Two lithium packs ride on the deck of a survey boat and need a watertight, removable box under a separate lid.

The datum is the box's middle, on top of the deck's two cross bars.

- Packs: 134 x 65 x 73 mm, 1.45 kg each, side by side on a 2 mm mat, with soft cushions round them.
- Fuse block: 30 x 64 x 16 mm, two M3 screws 100 mm apart, above the drive socket.
- Connectors: one 21 mm panel socket aft, two forward, each with 19 mm flats and 16 mm deep inside; an M12 vent.
- Cross bars at 60 mm fore and aft, each with two screw heads, 7.6 mm across and 2.2 mm high, 24 mm to each side. They should locate the box.
- Deck rails leave 145 mm between them. Their aft ends sit in round sockets 34 mm across, whose axes lie 85 mm to each side and 6 mm under the datum, and which end 95 mm aft of it.
- Lid: rim 220 x 152 mm, M3 screws at 70 mm fore and aft and 79 mm to each side, foam gasket 5 mm thick pressed to 3.5.
- IP67; 50 a year.

Fifty a year do not pay for a mould with this many inner features, so the tub is printed in ASA on its base.

It is 210 x 142 x 65 mm, which leaves 1.5 mm to each rail. The rails' aft sockets are closer: they lie beside the box's last 10 mm, and only the 4 mm chamfer round its base clears them, by 0.3 mm. The screw heads leave the box 0.7 mm of play, so it can touch a socket, and a print that comes out too wide there must be filed. Inside are 136 mm for 130 mm of packs. Fences 140 mm apart hold their ends, so each side has 3 mm for a cushion. The packs stand above the rim, and the lid covers their tops. Beyond the fences there is room for sockets and leads. Two piers against the aft wall carry the fuse block over the drive socket.

Walls are 3 mm, and 5 mm behind the sockets, where a plug levers on them. The sockets' holes have flats, so a socket cannot turn. The rim widens to 220 x 152 mm for a 5 mm deep gasket groove, with the screw lugs outside the seal.

Four recesses 9 mm across and 2.5 mm deep drop over the screw heads. They leave only 1.5 mm of the 4 mm floor, which must be printed solid.

CAD program (CadQuery, mm):

```python
"""Battery case."""

import cadquery as cq


class Case:
    def __init__(self, length, width, tub, floor, lugs):
        self.length = length
        self.width = width
        self.tub = tub
        self.floor = floor
        self.lugs = lugs


BATTERY_RUNGS_X = (-310, -190)
RUNG_HOLE_Y = 24
BATTERY = Case(210, 142, 65, 4, (-70, 70))
BATTERY_X = -250
CORNER = 12
RIM = 5
RIM_H = 6
WALL = 3
SOCKET_WALL, SOCKET_PAD_W = 5, 46  # the wall is thicker where a plug levers on it
CASE_LUG_W = 12
CASE_LUG_OUT = 13
LID_SCREW_OUT = 8
LIP = 1.2
SPIGOT_H = 1.5
GASKET_ROOM = 3.5
RIB_W = 3
RIB_OUT = 9
RIB_OFF = 16
BATTERY_RIBS = [x + s * RIB_OFF for x in BATTERY.lugs for s in (-1, 1)]
INSERT_HOLE = {2.5: (3.5, 6), 3: (4, 7), 4: (5, 7), 8: (9, 10)}  # diameter and depth for heat-set inserts
BOSS_D = 9
PLUG_HOLE = 21.6
GLAND_HOLE = 12.6
BUTTON_HOLE = 16.6
FLATS, FLATS_PLAY = {PLUG_HOLE: 19, BUTTON_HOLE: 14.5}, 0.3  # sockets and buttons have two flats on their threads, and their holes keep them from turning
BATTERY_SOCKETS = {"drive": (-1, -12, 40), "survey": (1, 28, 40), "charge": (1, -28, 40)}
BATTERY_VENT = (-1, 30, 40)
PACK, PACK_X, PACK_PLAY, FENCE_H = (134, 65, 73), 3, 3, 26  # 6 x 3 upright cells 21700; foam cushions take up the play all round
PEG_RECESS = (9, 2.5)
FUSE_X = -84
FUSE_Z = 56
FUSE_SCREW_Y = 50


def insert_holes(d, points, z):
    """Holes for heat-set inserts, from z down."""
    across, depth = INSERT_HOLE[d]
    return cq.Workplane("XY", origin=(0, 0, z)).pushPoints(points).circle(across / 2).extrude(-depth)


def case_outline(case, grow=0.0):
    return (
        cq.Sketch()
        .rect(case.length + 2 * grow, case.width + 2 * grow)
        .vertices()
        .fillet(CORNER + grow)
        .reset()
    )


def case_block(case, z, height, grow=0.0):
    """The case's outline, extruded from z."""
    return cq.Workplane("XY", origin=(0, 0, z)).placeSketch(case_outline(case, grow)).extrude(height)


def lid_screws(case):
    return [(x, s * (case.width / 2 + LID_SCREW_OUT)) for x in case.lugs for s in (-1, 1)]


def panel_hole(case, end, y, z, d, wall):
    """From the outside of an end wall in through it, with flats if its fitting has them."""
    outline = cq.Sketch().circle(d / 2).rect(2 * d, FLATS.get(d, d) + FLATS_PLAY, mode="i")
    return cq.Workplane("YZ", origin=(end * case.length / 2, y, z)).placeSketch(outline).extrude(-end * wall)


def buttress(case, x, out, low, width):
    """A rib or lug on both long sides, from its sloping foot at low up to the rim."""
    side = case.width / 2
    return (
        cq.Workplane("YZ", origin=(x, 0, 0))
        .polyline([
            (-side, low),
            (side, low),
            (side + out, low + 1.5 * out),
            (side + out, case.tub),
            (-side - out, case.tub),
            (-side - out, low + 1.5 * out),
        ])
        .close()
        .extrude(width / 2, both=True)
    )


def tub(case, ports, ribs=()):
    """An open case with a gasket groove in its rim, lugs for the lid's inserts, and holes in its ends."""
    shell = case_block(case, 0, case.tub).faces("<Z").edges().chamfer(case.floor)
    flare = (
        cq.Workplane("XY", origin=(0, 0, case.tub - RIM_H - RIM))
        .placeSketch(case_outline(case), case_outline(case, RIM).moved(cq.Location(cq.Vector(0, 0, RIM))))
        .loft()
    )
    shell = shell.union(flare).union(case_block(case, case.tub - RIM_H, RIM_H, RIM))
    for x in case.lugs:
        shell = shell.union(buttress(case, x, CASE_LUG_OUT, case.tub - 2.5 * CASE_LUG_OUT, CASE_LUG_W))
    for x in ribs:
        shell = shell.union(buttress(case, x, RIB_OUT, 2 * RIM_H, RIB_W))
    shell = shell.cut(case_block(case, case.floor, case.tub, -WALL))

    groove_depth = SPIGOT_H + GASKET_ROOM
    groove = case_block(case, case.tub, -groove_depth, RIM - LIP).cut(
        case_block(case, case.tub, -groove_depth, LIP - WALL)
    )
    shell = shell.cut(groove).cut(insert_holes(3, lid_screws(case), case.tub))

    for end, y, _ in (place for place, d in ports if d == PLUG_HOLE):
        pad = cq.Workplane(
            "XY", origin=(end * (case.length - WALL - SOCKET_WALL) / 2, y, case.floor)
        ).box(
            SOCKET_WALL - WALL,
            SOCKET_PAD_W,
            case.tub - case.floor - groove_depth,
            centered=(True, True, False),
        )
        shell = shell.union(pad)
    for place, d in ports:
        shell = shell.cut(panel_hole(case, *place, d, SOCKET_WALL + 1))
    return shell


FUSE_SEATS = [(FUSE_X, s * FUSE_SCREW_Y) for s in (-1, 1)]
PEGS = [(x - BATTERY_X, s * RUNG_HOLE_Y) for x in BATTERY_RUNGS_X for s in (-1, 1)]
BATTERY_PORTS = [*((place, PLUG_HOLE) for place in BATTERY_SOCKETS.values()), (BATTERY_VENT, GLAND_HOLE)]

case = tub(BATTERY, BATTERY_PORTS, BATTERY_RIBS)

# fences at the packs' ends
fences = (
    cq.Workplane("XY", origin=(0, 0, BATTERY.floor))
    .pushPoints([(PACK_X + s * ((PACK[0] + WALL) / 2 + PACK_PLAY), 0) for s in (-1, 1)])
    .box(WALL, BATTERY.width - WALL, FENCE_H, centered=(True, True, False))
)
case = case.union(fences)

# piers that stand against the end wall
pier_l = FUSE_X + (BATTERY.length + BOSS_D - WALL) / 2
piers = (
    cq.Workplane("XY", origin=(0, 0, BATTERY.floor))
    .pushPoints([(x + BOSS_D / 2 - pier_l / 2, y) for x, y in FUSE_SEATS])
    .box(pier_l, BOSS_D, FUSE_Z - BATTERY.floor, centered=(True, True, False))
)
case = case.union(piers).cut(insert_holes(3, FUSE_SEATS, FUSE_Z))

# four screw heads in the rungs locate the case
pegs = cq.Workplane("XY").pushPoints(PEGS).circle(PEG_RECESS[0] / 2).extrude(PEG_RECESS[1])
case = case.cut(pegs)

result = case
```
